Between the first seat row of a ride's cabin and its stair stands this upright side, carrying seat beams on one face and stair beams on the other. Lengths run back from the row's front barrier, heights from its floor. It stands on a deck beam at −5 mm. The first step, 170 mm high, runs from 180 to 400 mm; a landing at 340 mm follows. Seat beams end on it at 490, 855 and 930 mm, 370, 380 and 778 mm high; stair beams at 450 and 795 mm, 305 mm high. The next barrier's post covers 980 to 1,020 mm and rises 990 mm. An electrical box needs M3 threads at 564 and 716 mm and a 20 mm cable hole at 800 mm, all 215 mm high. Riders rest an arm on it, and rubber edging covers the free edge. Load is about 3 kN; 24 a year.

One sheet can hold every beam end at its right place, so I use a laser-cut plate instead of a small frame. On an 840 mm foot, 3 kN is only about 1 MPa in 3 mm S355. The thickness is chosen for welding and for the M3 threads, which get six turns.

The outline follows its users. It stays level with the first step, at 170 mm, then rises at 400 mm to an armrest 560 mm high. From 600 mm it slopes up to 990 mm, level with the next barrier, and runs to 1,020 mm so that it laps the whole post.

The three corners along the free edge have 60 mm radii. The edging can follow them, and no point is left beside a rider's arm.

The cable hole is cut with the outline; the two small holes are drilled and tapped afterwards.

The part in build123d (millimetres):

```python
"""Aisle cheek A. It carries a row's beams on one side and the stair on the other; x runs back from the front of the row's barrier, y up from its floor."""

from build123d import *

SIDES = (-1, 1)
TIER = (40, 60, 3)
POST = (40, 40, 3)
DECK_TOP, CABIN_LENGTH = 485, 4100
REAR_Y = CABIN_LENGTH - TIER[1]
FLOORS = [490, 830, 1115, 1400]
FIRST_ROW, ROW_PITCH = 60, 980
ROW_Y = [FIRST_ROW + k * ROW_PITCH for k in range(len(FLOORS) + 1)]
CHEEK = 3
BARRIER_HIGH = 650
STEP_Y = (180, 400)  # the two risers beside a row, from its barrier
ARMREST, CHEEK_PEAK_Y, CHEEK_RADIUS, CHEEK_LEG, CHEEK_ARCH = (600, 560), 860, 60, 150, 200
RISES = [b - a for a, b in zip(FLOORS, FLOORS[1:])] + [0]
ROW_BOX_Y, ROW_BOX_DROP, ROW_BOX_SCREWS = 640, 125, 152
GROMMET_HOLE, GROMMET_Y = 20, 800


def outline(points, mode=Mode.ADD):
    """A polygon in the open sketch, whichever way round its corners run."""
    area = sum(a[0] * b[1] - a[1] * b[0] for a, b in zip(points, points[1:] + points[:1]))
    return Polygon(*(points if area > 0 else points[::-1]), align=None, mode=mode)


def round_holes(points, d):
    with Locations(*points):
        Circle(d / 2, mode=Mode.SUBTRACT)


def box_screws(k):
    return [(ROW_BOX_Y + s * ROW_BOX_SCREWS / 2, RISES[k] - ROW_BOX_DROP) for s in SIDES]


def cheek_edge(k):
    """The corners of a cheek's free edge, from the armrest up."""
    return [(STEP_Y[1], ARMREST[1]), ARMREST, (CHEEK_PEAK_Y, BARRIER_HIGH + (RISES[k] or RISES[k - 1]))]


k = 0

rise, foot = RISES[k], DECK_TOP - FLOORS[k]
start, end = POST[0] if k else STEP_Y[0], ROW_PITCH + POST[0] if rise else REAR_Y - ROW_Y[k]
top = cheek_edge(k)[-1][1]
entry = [(start, 0), (STEP_Y[0], 0)] if k else []
step = [(STEP_Y[0], rise / 2)] if rise else []
with BuildPart() as cheek:
    with BuildSketch() as shape:
        outline([(start, foot), *entry, *step, (STEP_Y[1], rise / 2), *cheek_edge(k), (end, top), (end, foot)])
        fillet(shape.vertices().filter_by_position(Axis.Y, ARMREST[1] - 1, top + 1).filter_by_position(Axis.X, 0, end - 1), CHEEK_RADIUS)
        if k:
            with Locations(((start + end) / 2, foot)):
                RectangleRounded(end - start - 2 * CHEEK_LEG, -2 * (foot + CHEEK_ARCH), 80, mode=Mode.SUBTRACT)
        round_holes([(GROMMET_Y, rise - ROW_BOX_DROP)], GROMMET_HOLE)
        round_holes(box_screws(k), 3)
    extrude(amount=CHEEK / 2, both=True)

result = cheek.part
```
